A toy launcher turns a drum of five spring-loaded darts. Each dart is held by a sprung acetal finger, and the part wanted here must hold the drum's motor and release the darts one by one.

Datum: the drum's axis, at the gear motor's front face.
- Motor: gearbox 12 × 10 mm, 24 mm long without its rear bearing and tabs, with a 4 mm boss in front; peak torque 0.08 N m.
- Housing: two halves with a groove 33.4 mm in diameter, from 0.05 mm behind the datum to 1.65 mm ahead. A key 1.8 mm wide starts 13.5 mm from the axis. Ribs 24.2 mm behind the datum back the motor.
- Fingers: their tips end 2.2 mm ahead, with inner faces at 12 mm radius. Each must be lifted 1.6 mm opposite the key, and nowhere else.
- A switch's two leaves, 2 mm wide, pass there too, 13.8 to 14.5 mm from the axis, to feel the lifted finger.
- A bracket's tongue comes up to 6.8 mm below the axis, from 2.4 mm behind.
- 100,000 a year, five releases a turn, no service.

Holding the motor and tripping the fingers in one piece keeps the cam true to the shaft. Nylon suits both jobs: it is tough as a thin sleeve, and it runs well against acetal.

A disc 1.6 mm thick sits in the housing's groove, and a notch takes the key. At about 15 mm radius, 0.08 N m puts only some 5 N on it. Behind the disc a sleeve, 15 × 13 mm outside, takes the gearbox with 0.04 mm of play at the disc and keeps it from turning. It doesn't grip: the housing's ribs keep the motor from sliding out. Its underside is 6.5 mm from the axis, just over the tongue.

The cam stands on the front face, opposite the key. It rises from 11.6 to 13.65 mm radius over 24 degrees, holds for 12 degrees, and falls again. Fingers at 12 mm are lifted by 1.65 mm, on a straight ramp that steepens from about 17 degrees, where they meet it, to 33 at the top. There, with friction of 0.2, the motor's peak torque can still lift some 6 N, ample for a small acetal finger. The cam is 2.2 mm high and so meets the last 1.6 mm of each tip.

A second notch lets the leaves through. A small flat on the rim is for the gate. The mould parts at the disc's front.

The model, in build123d:

```python
"""Motor mount. Holds the N20 gear motor; the cam on its face lifts each finger as the drum brings it by.

Origin on the drum's axis, 42.6 mm ahead of the gear motor's front face; y runs back toward the motor, z up.
"""

from math import acos, copysign, cos, radians, sin, tan
from build123d import *

def rect(u0, u1, v0, v1, r=0):
    return [(u0, v0, r), (u1, v0, r), (u1, v1, r), (u0, v1, r)]


def polar(r, angle, about=(0, 0)):
    return about[0] + r * cos(radians(angle)), about[1] + r * sin(radians(angle))


TRIP_ANGLE = 180
MOUNT_Y = 41
FINGER_R = 12
TRIP_LIFT = 1.65


def contour(on, outline, height, inset=0.0):
    """A closed wire through corners (u, v) or (u, v, radius), drawn inward by inset."""
    points = [Vector(p[0], p[1]) for p in outline]
    hand = copysign(1, sum(a.cross(b).Z for a, b in zip(points, points[1:] + points[:1])))
    lift = lambda p: on.from_local_coords((p.X, p.Y, height))
    corners = []
    for k, p in enumerate(points):
        a, b = (p - points[k - 1]).normalized(), (points[(k + 1) % len(points)] - p).normalized()
        p = p + Vector(-a.Y - b.Y, a.X + b.X) * (hand * inset / (1 + a.dot(b)))
        if len(outline[k]) > 2 and outline[k][2]:
            r, turn = max(outline[k][2] - inset * copysign(1, hand * a.cross(b).Z), 0.2), acos(a.dot(b))
            corners.append([lift(q) for q in (p - a * r * tan(turn / 2), p + (b - a).normalized() * r * (1 / cos(turn / 2) - 1), p + b * r * tan(turn / 2))])
        else:
            corners.append([lift(p)])
    edges = []
    for here, ahead in zip(corners, corners[1:] + corners[:1]):
        edges += [Edge.make_three_point_arc(*here)] if len(here) > 1 else []
        edges.append(Edge.make_line(here[-1], ahead[0]))
    return Wire(edges)


def faceted(rings):
    """A ruled loft through contours whose straight edges are parallel, so that its facets are true planes."""
    faces = [Face(rings[0]), Face(rings[-1])]
    for low, high in zip(rings, rings[1:]):
        for a, b in zip(low.edges(), high.edges()):
            faces.append(Face(Wire.make_polygon([a @ 0, a @ 1, b @ 1, b @ 0])) if a.geom_type == GeomType.LINE else Face.make_surface_from_curves(a, b))
    return Solid(Shell(faces))


def tiers(on, outline, levels, grow=0.0):
    """An outline raised through levels (height, inset): draft, steps and chamfers."""
    return faceted([contour(on, outline, height, inset - grow) for height, inset in levels])


def prism(on, outline, start, end, draft=1.0, grow=0.0):
    """An extrusion that narrows toward its end."""
    if not draft:
        return Solid.extrude(Face(contour(on, outline, start, -grow)), on.z_dir * (end - start))
    return tiers(on, outline, [(start, 0), (end, abs(end - start) * tan(radians(draft)))], grow)


def post(on, at, d, start, end, draft=0.0):
    """A round boss or hole of diameter d at its start; a negative draft widens it."""
    base = Plane(on.from_local_coords((*at, start)), x_dir=on.x_dir + on.y_dir * 0.3, z_dir=on.z_dir * copysign(1, end - start))
    length = abs(end - start)
    return Solid.make_cone(d / 2, d / 2 - length * tan(radians(draft)), length, base) if draft else Solid.make_cylinder(d / 2, length, base)


BARREL = Plane(origin=(0, 0, 0), x_dir=(1, 0, 0), z_dir=(0, -1, 0))  # as seen from the front; heights are -y
MOUNT_T, MOUNT_R, MOUNT_FLAT, MOUNT_KEY = 1.6, 16.55, 16.1, 13.5

back, peak = MOUNT_Y + MOUNT_T, FINGER_R + TRIP_LIFT
cam = [polar(r, TRIP_ANGLE + turn) for r, turn in ((10.1, -30), (11.6, -30), (peak, -6), (peak, 6), (11.6, 30), (10.1, 30), (11.2, 0))]
notches = [rect(-18, -peak, -2, 2), rect(MOUNT_KEY - 0.2, 18, -1.05, 1.05)]  # for the step switch's leaves, and for the housing's key
with BuildPart() as part:
    add(post(BARREL, (0, 0), 2 * MOUNT_R, -MOUNT_Y, -back))
    add(prism(BARREL, cam, -MOUNT_Y - 0.5, 2.2 - MOUNT_Y, 0))
    add(prism(BARREL, rect(-7.5, 7.5, -6.5, 6.5, 1.5), 0.5 - back, -back - 19, 0.5))
    add(prism(BARREL, rect(-6.02, 6.02, -5.02, 5.02), -back, -back - 20, -0.5), mode=Mode.SUBTRACT)  # N20: 12 x 10
    add(prism(BARREL, rect(-6, 6, -MOUNT_R - 1, -MOUNT_FLAT), 1 - MOUNT_Y, -back - 1, 0), mode=Mode.SUBTRACT)  # flat for the gate
    add([post(BARREL, (0, 0), 4.1, 1 - MOUNT_Y, -back - 1), *(prism(BARREL, notch, 1 - MOUNT_Y, -back - 1, 0) for notch in notches)], mode=Mode.SUBTRACT)

result = part.part
```
